A flanged guide wheel is lowered onto the rail by a sliding 80 mm square tube, and this foot joins the two. Take the wheel's axis and the tube's centre line as datum. The tube ends 47 mm above the axis. The axle's flat end, 56 mm wide, lies from 3 mm below to 22 mm above it, and two M12 screws come up through it 30 mm either side of centre. A 12 mm rod rises on the centre line. A sweeper's pad meets the foot 55 mm ahead, with M10 screws 35 mm either side, 25 mm up; lifting tabs meet it 55 mm behind. The rail presses up with 2.4 kN, 140 mm to the side, the lift pulls 6 kN, and a spring pushes down with 3.1 kN. Stay within 70 mm of centre toward the wheel, 78 mm away from it, and 5 mm below the axis. Make 160 a year, for wet track.

The wheel hangs to one side, so the foot's main task is to hold the axle against tipping. A solid block of S355, 110 × 120 × 50 mm, is sawn from bar and gets a groove along its underside, 56.2 mm wide and 25 mm deep. The axle lies in it over almost 120 mm and flush with the bottom, so nothing hangs lower than 3 mm under the axis.

The axle tips about the block's outer edge with 2.4 kN × 80 mm = 192 Nm. The farther M12 screw takes about 1.9 kN of that, far below its preload. Its thread is 20 mm deep in the 25 mm above the groove.

The two M10 threads for the sweeper stop at 23 mm, because the groove's wall lies only 3.9 mm further in. A 12.2 mm hole takes the rod. Groove and threads are cut before welding, while the block still sits square in a vice; zinc plating follows.

The part in CadQuery (millimetres):

```python
"""Carrier foot."""

import cadquery as cq

LOW = (True, True, False)
SIDES = (-1, 1)
GUIDE_Z = 215
COLUMN_V = -85
FOOT, FOOT_Z, FOOT_TAP = (110, 120), (212, 262), 23  # on the track, all between the flanges stays 80 over the rail head, clear of raised check rails
TANG, TANG_PLAY, TANG_SCREW, TANG_TAP = (56, 25), 0.2, 30, 20  # the axle's flat end lies in a groove under the foot
DRAW_D = 12
PAD_SCREWS = [(COLUMN_V + s * 35, 240) for s in SIDES]
FOOT_TAPS = [(v - COLUMN_V, z - GUIDE_Z) for v, z in PAD_SCREWS]
TANG_FACES = [FOOT_Z[0] - GUIDE_Z + up for up in (0, TANG[1])]  # about the axle's middle
TANG_TAPS = [(0, s * TANG_SCREW) for s in SIDES]

base = cq.Workplane("XY", origin=(0, 0, TANG_FACES[0]))
groove = base.box(TANG[0] + TANG_PLAY, FOOT[1], TANG[1], centered=LOW)
tang_taps = (
    cq.Workplane("XY", origin=(0, 0, TANG_FACES[1]))
    .pushPoints(TANG_TAPS)
    .circle(6)
    .extrude(TANG_TAP)
)
foot_taps = (
    cq.Workplane("YZ", origin=(FOOT[0] / 2, 0, 0))
    .pushPoints(FOOT_TAPS)
    .circle(5)
    .extrude(-FOOT_TAP)
)

foot = (
    base.box(*FOOT, FOOT_Z[1] - FOOT_Z[0], centered=LOW)
    .cut(groove)
    .edges("|Y")
    .edges("<Z")
    .filter(lambda e: abs(e.Center().x) < TANG[0] / 2 + 1)
    .chamfer(1)
    .faces(">Z")
    .workplane(origin=(0, 0, 0))
    .hole(DRAW_D + 0.2)
    .cut(tang_taps)
    .cut(foot_taps)
)

result = foot
```
